This is the last piece of a welding robot: it joins the final reducer to whatever tool the customer fits.

Reducer side: a turning output disc, 58 mm across, that stands 3 mm proud of the fixed case. It has eight M4 threads on a 46 mm circle, the first at 22.5°.

Tool side, 12 mm in front of the disc's face: ISO 9409-1-50-7-M6. That means a 63 mm rim, a 31.5 mm centring bore, and a 50 mm circle with a 6 mm pin hole at 0° and seven M6 threads every 45° after it.

It carries 20 kg, 500 N in an emergency stop and up to 56 N m about its axis. Tools are changed often, in dust and spatter. Ten a year. The screws into the reducer must not stand out of the tool face.

Two screw circles, 46 and 50 mm, have to share one small disc. Turned by 22.5° against each other, they leave 2.8 mm of metal between a screw-head recess and the next M6 thread. With walls that thin, and tools changed often, I want steel threads: C45, turned, then drilled, tapped, reamed and blackened.

A 58 mm recess, 2 mm deep, centres the piece on the reducer's disc. The disc stands 3 mm proud, so 1 mm stays free to the fixed case. The M4 heads sink into recesses 5 mm deep and lie 1 mm below the tool face, with 7 mm of steel under them. At 5 kN each they hold 8 × 5,000 × 0.12 × 0.023 = 110 N m by friction, against 56.

The centring bore is 6 mm deep, with a 20 mm hole behind it. The M6 threads run through to the recess and are 12 mm long, two diameters.

CAD program (build123d, mm):

```python
"""Tool flange. z = 0 is the rim's end on the reducer's side; the disc's face lies at z = 2, and the tool face at z = 14."""

import math
from collections import namedtuple
from build123d import *

X = Vector(1, 0, 0)
Y = Vector(0, 1, 0)
PITCH = {3: 0.5, 4: 0.7, 5: 0.8, 6: 1, 8: 1.25, 10: 1.5, 12: 1.75, 16: 2, 20: 2.5, 24: 1.5, 25: 1.5, 36: 2}
CLEAR = {3: 3.4, 4: 4.5, 5: 5.5, 6: 6.6, 8: 9, 10: 11, 12: 13.5, 16: 17.5, 20: 22, 24: 26}
LEAD_IN = 0.5
Holes = namedtuple("Holes", "name at points kind d depth top", defaults=(0,))
Turned = namedtuple("Turned", "outside inside", defaults=((),))
Reducer = namedtuple("Reducer", "output step flange seat flange_t pilot length circle count screw output_circle output_count output_screw bore input")


def facing(origin, normal, x=None):
    """The plane at origin that looks along normal."""
    return Plane(Vector(origin), x or (Y if abs(normal.X) > 0.9 else X), normal)


def polar(radius, angle):
    return radius * math.cos(math.radians(angle)), radius * math.sin(math.radians(angle))


def bolt_circle(d, count, start=None):
    return [polar(d / 2, (180 / count if start is None else start) + 360 * k / count) for k in range(count)]


def slope(angle):
    return math.tan(math.radians(angle))


FLANGE_DISTANCE = 153
PRESS = 0.02
A6_REDUCER = Reducer(58, 3, 88, 21, 8, 68, 35, 78, 8, 4, 46, 8, 4, 0, 24)
A6_FACE = facing((141, 0, 0), X)
TOOL_PIN, *TOOL_SCREWS = bolt_circle(50, 8, 0)  # ISO 9409-1-50-7-M6


def shape_of(size):
    """A circle of that diameter, or a rectangle (length, width, corner radius)."""
    with BuildSketch() as sketch:
        if not isinstance(size, tuple):
            Circle(size / 2)
        elif len(size) > 2:
            RectangleRounded(*size)
        else:
            Rectangle(*size)
    return sketch.sketch


def outline(points, radius=0):
    with BuildSketch() as sketch:
        area = sum(a[0] * b[1] - a[1] * b[0] for a, b in zip(points, [*points[1:], points[0]]))
        Polygon(*(points if area > 0 else points[::-1]), align=None)
        if radius:
            fillet(sketch.vertices(), radius)
    return sketch.sketch


def pad(size, z0, z1, at=Plane.XY, points=((0, 0),), mode=Mode.ADD):
    """Extrudes a circle, rectangle or sketch from z0 to z1 at each point of a plane."""
    sketch = size if isinstance(size, (Sketch, Face)) else shape_of(size)
    extrude([face for x, y in points for face in (at * Pos(x, y, z0) * sketch).faces()], z1 - z0, at.z_dir, mode=mode)


def cut(size, z0, z1, at=Plane.XY, points=((0, 0),)):
    pad(size, z0, z1, at, points, mode=Mode.SUBTRACT)


def spun(profile, at=Plane.XY, points=((0, 0),), radius=0, mode=Mode.ADD):
    """Revolves (r, z) points about the plane's normal, at each point; radius rounds the corners off the axis."""
    with BuildPart() as one:
        with BuildSketch(Plane.XZ) as half:
            add(outline(profile))
            if radius:
                fillet([v for v in half.vertices() if v.X > 0], radius)
        revolve(axis=Axis.Z)
    add([at * Pos(x, y) * one.part for x, y in points], mode=mode)


def drill_of(holes):
    """Diameter and depth of the drill that opens these holes."""
    if holes.kind == "tap":
        return round(holes.d - PITCH[holes.d], 1), holes.depth + 2 * PITCH[holes.d]
    return (holes.d - 0.15, holes.depth + 1) if holes.kind == "ream" else (holes.d, holes.depth)


def machine(features, drill_angle=140):
    """Cuts pockets and holes as the tools leave them."""
    for f in features:
        if isinstance(f, Holes):
            d, depth = drill_of(f)
            wall = [(f.d / 2, -f.depth), (d / 2, -f.depth), (d / 2, -depth)] if f.kind == "tap" else [(f.d / 2, -depth)]
            point = 0 if f.kind in ("flat", "ream") or d > 25 else d / 2 / slope(drill_angle / 2)
            spun([(0, f.top), (f.d / 2, f.top), *wall, (0, -depth - point)], f.at, f.points, mode=Mode.SUBTRACT)
        elif f.lead:
            r = f.shape / 2
            spun([(0, f.top), (r + f.lead, f.top), (r, f.top - f.lead), (r, f.bottom), (0, f.bottom)], f.at, mode=Mode.SUBTRACT)
        else:
            cut(f.shape, f.bottom, f.top, f.at)


def contour(steps, inside=False):
    """The (r, z) points of a turned face, with a lead-in chamfer on every outer corner and a taper up to a tighter fit."""
    way, points, start = (-1 if inside else 1), [], 0
    for k, (d, end) in enumerate(steps):
        before, after = (way * (d - steps[i][0]) / 2 if 0 <= i < len(steps) else d for i in (k - 1, k + 1))
        first, last = (min(LEAD_IN, max(rise, 0) / 2) if d else 0 for rise in (before, after))
        entry = [(d / 2, start + 4 * LEAD_IN)] if 0 < before <= PRESS else [(d / 2 - way * first, start)] * (first > 0) + [(d / 2, start + first)]
        points += entry + [(d / 2, end - last)] + [(d / 2 - way * last, end)] * (last > 0)
        start = end
    return points


def turned(steps):
    inside = contour(steps.inside, True) if steps.inside else [(0, 0), (0, steps.outside[-1][1])]
    while len(inside) > 2 and inside[-3][0] == 0:
        del inside[-2]
    spun(contour(steps.outside) + inside[::-1])


FLANGE_T = FLANGE_DISTANCE - A6_FACE.origin.X
TOOL_FLANGE = Turned([(63, FLANGE_T + 2)], [(A6_REDUCER.output, 2), (20, FLANGE_T - 4), (31.5, FLANGE_T + 2)])  # ISO 9409-1-50-7-M6
TOOL_FACE = Plane.XY.offset(FLANGE_T + 2)
TOOL_FLANGE_CUTS = [Holes("screw heads", TOOL_FACE, bolt_circle(A6_REDUCER.output_circle, A6_REDUCER.output_count), "flat", 7.5, 5),
                    Holes("A6 screws", TOOL_FACE, bolt_circle(A6_REDUCER.output_circle, A6_REDUCER.output_count), "drill", CLEAR[4], FLANGE_T + 0.5),
                    Holes("tool screws", TOOL_FACE, TOOL_SCREWS, "tap", 6, FLANGE_T + 2),
                    Holes("tool pin", TOOL_FACE, [TOOL_PIN], "ream", 6, 7)]
steps = TOOL_FLANGE
features = TOOL_FLANGE_CUTS

with BuildPart() as part:
    turned(steps)
    machine(features)

result = part.part
```
